Job: carry the outer ends of two belt-roller shafts at each side of a seedling platform, 2,000 pieces a year. Measure up the slope from the line where the claws pick, and backward from the platform's face. The shafts lie 29 behind the face, at 120 and 306 up. They run in plain flanged bushes, 24 outside and 5 long. Two aluminium rails end flush here, each with an M5 thread 9 behind the face, at 41 and 420 up. A side member is screwed on over the same threads and covers the front strip. The belts pull the two shafts toward each other with about 80 N at each bush. Stay within 100 behind the face. Up to 75 up there is less room: the platform slides from side to side along a channel that begins 27 behind the face, and the plate must pass in front of it. Plastic guides in the channel stand forward to 15.5 behind the face. At the end of the stroke the plate comes right up to their ends, so it must stay in front of them too. Water and mud splash everywhere.

Two rails and two shafts in one plane ask for a flat plate. I laser-cut it from 3 mm S235 and zinc it. It is clamped between the rail ends and the side member by the two M5 screws that are there anyway, so it needs no fixings of its own.

The upright strip along the platform's face is 15 deep and reaches from 27 to 434 up, which covers both screw holes. Up to 77 up it stays that shallow, 12 mm in front of the channel and 0.5 mm in front of the guides. Between there and the upper rail it deepens to 52 to take the shafts. The 24 mm bush holes then have 11 mm of plate behind them. The belts' 80 N squeeze the plate between its own two holes, so hardly any of that load reaches the rails.

The plate has no handed features, so one blank serves both sides.

The model, in FreeCAD:

```python
"""Roller cheek."""

import math

import FreeCAD as App
import Part
from FreeCAD import Vector

CLEAR = {3: 3.4, 4: 4.5, 5: 5.5, 6: 6.6, 8: 9, 10: 11, 12: 13.5, 16: 17.5}
PLATFORM_RAILS = (41, 420)
ROLLERS = [(-29, 306), (-29, 120)]
RAIL_TAP = -9


def outline(corners):
    """A face through corners (x, y, radius)."""
    arcs = []
    for i, (x, y, radius) in enumerate(corners):
        corner = Vector(x, y, 0)
        back = (Vector(*corners[i - 1][:2], 0) - corner).normalize()
        ahead = (Vector(*corners[(i + 1) % len(corners)][:2], 0) - corner).normalize()
        half = back.getAngle(ahead) / 2
        setback = radius / math.tan(half)
        middle = (back + ahead).normalize() * (radius / math.sin(half) - radius)
        arcs.append((corner + back * setback, corner + middle, corner + ahead * setback))
    edges = []
    for i, (start, middle, end) in enumerate(arcs):
        edges.append(Part.LineSegment(arcs[i - 1][2], start).toShape())
        edges.append(Part.Arc(start, middle, end).toShape())
    return Part.Face(Part.Wire(edges))


def plate(face, thickness, *bores):
    """A flat piece on z = 0; bores are (diameter, centres)."""
    solid = face.extrude(Vector(0, 0, thickness))
    for d, centres in bores:
        for x, y in centres:
            solid = solid.cut(Part.makeCylinder(d / 2, thickness, Vector(x, y, 0)))
    return solid


(low, high), top, bottom = PLATFORM_RAILS, ROLLERS[0][1] + 20, ROLLERS[1][1] - 20
corners = [(0, low - 14, 4), (0, high + 14, 4), (-15, high + 14, 4), (-15, high - 50, 20), (-52, top, 15), (-52, bottom, 15), (-15, low + 38, 4), (-15, low - 14, 4)]

result = plate(outline(corners), 3, (24, ROLLERS), (CLEAR[5], [(RAIL_TAP, s) for s in PLATFORM_RAILS]))
Part.show(result)
```
